Five of these hold the two 2 mm side plates of a drone's gimbal arch parallel, with their inner faces 44 mm apart, so 500 are needed a year. Each stands between a pair of facing 3.4 mm holes and is fixed from outside, where M3 screws may reach up to 7 mm past a plate's inner face. Two of them also hold a stop outside one plate, which takes about 170 N sideways when the arch is driven to its end, and a cable sleeve is tied round another.

A round rod with a thread in each end does all of this, and 6 mm bar of 6061-T6 needs no work on its outside. It is sawn, then each end is faced to bring the length to 44 mm, since that length sets how parallel the plates are.

The M3 threads are 9 mm deep. The longest screw reaches 7 mm in, so it tightens on the plate and never on the bottom of the hole, and 26 mm of solid rod stays between the two threads. Round each thread the wall is 1.5 mm thick, and the end still gives the plate a seat 5.4 mm across. At a stop, the tightened screw presses the plate on that seat, and the plate carries the 170 N away. The ends have small chamfers, and the smooth round side doesn't cut a cable tie. The rods are anodised.

CAD program (CadQuery, mm):

```python
"""Arch tie."""

import cadquery as cq

ROD_TAP = 9
ARCH_GAP = 44

result = (
    cq.Workplane("XY")
    .circle(6 / 2)
    .extrude(ARCH_GAP)
    .edges("%CIRCLE")
    .chamfer(0.3)
    .faces(">Z")
    .workplane()
    .hole(3, ROD_TAP)
    .faces("<Z")
    .workplane()
    .hole(3, ROD_TAP)
)
```
